To film what the palm holds, a data glove for the right hand has a 3 g camera under the wrist, hung from the base plate on the back of the hand by this part, which goes round the little finger's side. Take one of four M2 × 8 screws in the plate's flat underside as datum, with X toward the elbow, Y outward and Z up: the others are at (−8.5, 0), (−8.5, 9.5) and (0, 8.8), each with 3 mm of thread in the plate, whose edge beside them is 3 mm high and lies at Y 13 to 14.5, and through which the camera's lead goes up at (5.2, −6); the lens window's middle is at (7, −5.5, −55), looking toward the fingers and turned 18° about X, and the gloved hand bulges out to Y 10. The camera is 20 × 11 mm and 11.3 mm deep, its lens goes through a 10.8 mm hole in a window of 24 × 13.4 × 1 mm and stands 0.3 mm out of it, and the plug on its 0.8 mm lead needs a way of 6.6 × 3.4 mm; beyond the camera's weight it meets only brushes against the bench, and 300 a year are wanted.

Flange, curved arm and camera housing point three ways, and at 300 a year a tool for that would not pay. Sintered PA12 makes them in one piece.

The flange is 5 mm thick, which leaves 3 mm of an 8 mm screw for the plate. It turns up round the plate's edge and runs into an arm 13 to 20 mm wide and 4.5 to 5 mm thick, which passes the hand with more than 5 mm to spare at its widest.

The pod measures 27 × 15.5 × 20 mm. Its pocket is 20.4 × 11.4 mm and 11 mm deep, with a ledge at the bottom for the camera's board and a recess 1 mm deep for the window. A slit of 11 × 1.4 mm lets warm air out.

The lead lies in a groove 2.4 mm wide and 1.8 mm deep on the side of the hand. Another, 1.4 mm wide and 1 mm deep, takes it on under the flange. Dabs of elastic adhesive fix the 0.8 mm lead in both, about 15 mm apart and one of them in the arm's corner with the flange, so nothing catches it. The open grooves alone would not hold it: they are on the inside of the arm's curve and of that corner, so a taut lead would leave them, cut across the corner and lie against the hand, more than 5 mm away. The way from pod to groove is 6.6 × 3.4 mm, so the plug goes through ready fitted.

CAD program (CadQuery, mm):

```python
"""Camera arm. The axes run as in the brief, but its datum, the screw at the plate's underside, is at (-16, 34.5, 84) here."""

import math
import cadquery as cq

GAP = 0.2  # between pieces that pass each other
PLUG_WAY = (6.6, 3.4)  # passes a JST SH plug of four poles
LEDGE = 87
PLATE_LOW = 84
GROOVE_W = 1.4
WALL = 1.3
ARM_SCREW_L = 8
SCREW_HOLE = 2.4
INSERT_L = 3
ARM_SCREWS = ((-24.5, 44), (-16, 43.3), (-24.5, 34.5), (-16, 34.5))
ARM_FLANGE = (-28, -12.5, 31)
ARM_ROWS = ((87, -28, -12.5, 50.5, 55), (84.5, -28, -12.5, 52.5, 57.5), (78, -26.5, -12, 52.5, 57), (66, -22.5, -9.5, 50, 54.5), (54, -17, -4, 46.5, 51), (45, -12, 5, 43, 47.5), (37, -9.5, 10, 40, 45), (31, -9, 11, 38, 42.5))
POD_AT, POD_LEAN, POD_W, POD_H, POD_L, POD_SLIT = (-9, 29, 29), 18, 27, 15.5, 20, (11, 1.4)
WINDOW_W = 24
WINDOW_H = 13.4
WINDOW_T = 1
CAMERA_W, CAMERA_H, CAMERA_L, CAMERA_WAY = 20, 11, 11, ((5, 35.4, 33.7), (-0.5, 40.6, 42.5))


def outline(*corners):
    """A face through corners (x, y) or (x, y, radius)."""
    face = cq.Sketch().polygon([c[:2] for c in (*corners, corners[0])])
    for c in corners:
        if len(c) > 2:
            corner = cq.selectors.NearestToPointSelector((c[0], c[1], 0))
            face = face.reset().vertices(corner).fillet(c[2])
    return face.reset()


def rounded_box(length, width, radius):
    return cq.Sketch().rect(length, width).vertices().fillet(radius).reset()


def along(face, x0, x1):
    """Extrudes an end view (y, z) from x0 to x1."""
    return cq.Workplane("YZ", origin=(x0, 0, 0)).placeSketch(face).extrude(x1 - x0)


def in_pod(body):
    """Moves a body from the pod's own frame to its place on the arm."""
    return body.rotate((0, 0, 0), (1, 0, 0), POD_LEAN).translate(POD_AT)


sections = []
for z, x0, x1, y0, y1 in ARM_ROWS:  # with a groove for the camera's lead on the side of the hand; the dabs of adhesive that hold it are not drawn
    x = (x0 + x1) / 2
    section = outline((x0, y0, 1), (x - 1.2, y0), (x - 1.2, y0 + 1.8), (x + 1.2, y0 + 1.8), (x + 1.2, y0), (x1, y0, 1), (x1, y1, 1.5), (x0, y1, 1.5))
    sections.append(section.faces().val().outerWire().moved(cq.Location((0, 0, z))))
arm = cq.Workplane(obj=cq.Solid.makeLoft(sections))

(x0, x1, inner), y0, low = ARM_FLANGE, ARM_ROWS[1][3], PLATE_LOW - ARM_SCREW_L + INSERT_L
x = (x0 + x1) / 2
arm = arm.union(along(outline((inner, low, 1), (y0 - 4, low, 3), (y0 + 0.5, low - 4), (y0 + 2.4, low - 4), (y0 + 2.4, LEDGE - 0.5), (y0 - 2.6, LEDGE - 0.5), (y0 - 2.6, PLATE_LOW), (inner, PLATE_LOW)), x0 + 0.5, x1 - 0.5))
arm = arm.cut(along(outline((inner, low - 6), (y0 + 1.5, low - 6), (y0 + 1.5, low + 1, 2.5), (inner, low + 1)), x - GROOVE_W / 2, x + GROOVE_W / 2))
arm = arm.cut(cq.Workplane("XY").box(2 * GROOVE_W, 4.5, 5, centered=False).translate((x, y0 - 3, low - 6)))
arm = arm.cut(
    cq.Workplane("XY", origin=(0, 0, low - 1))
    .pushPoints(ARM_SCREWS)
    .circle(SCREW_HOLE / 2)
    .extrude(PLATE_LOW - low + 1)
)

pod = along(rounded_box(POD_W, POD_H, 4), 0, POD_L).faces(">X").edges().fillet(2.5)
arm = arm.union(in_pod(pod))
arm = arm.cut(in_pod(along(rounded_box(WINDOW_W + GAP, WINDOW_H + GAP, 3.1), -3, WINDOW_T)))
arm = arm.cut(in_pod(along(rounded_box(CAMERA_W + 2 * GAP, CAMERA_H + 2 * GAP, 1.2), 0, CAMERA_L)))
arm = arm.cut(in_pod(along(rounded_box(CAMERA_W - 2, CAMERA_H - 2, 1.2), 0, POD_L - WALL)))

start, end = (cq.Vector(*p) for p in CAMERA_WAY)
lean = math.radians(POD_LEAN)
across = cq.Vector(0, math.cos(lean), math.sin(lean)).cross(end - start)
arm = arm.cut(
    cq.Workplane(cq.Plane(origin=start, xDir=across, normal=end - start))
    .placeSketch(rounded_box(*PLUG_WAY, 0.6))
    .extrude((end - start).Length)
)

vent = (
    cq.Workplane("XZ", origin=(POD_L / 2 - 1, 0, 0))
    .placeSketch(rounded_box(*POD_SLIT, POD_SLIT[1] / 2 - 0.05))
    .extrude(POD_W)
)
arm = arm.cut(in_pod(vent))

result = arm
```
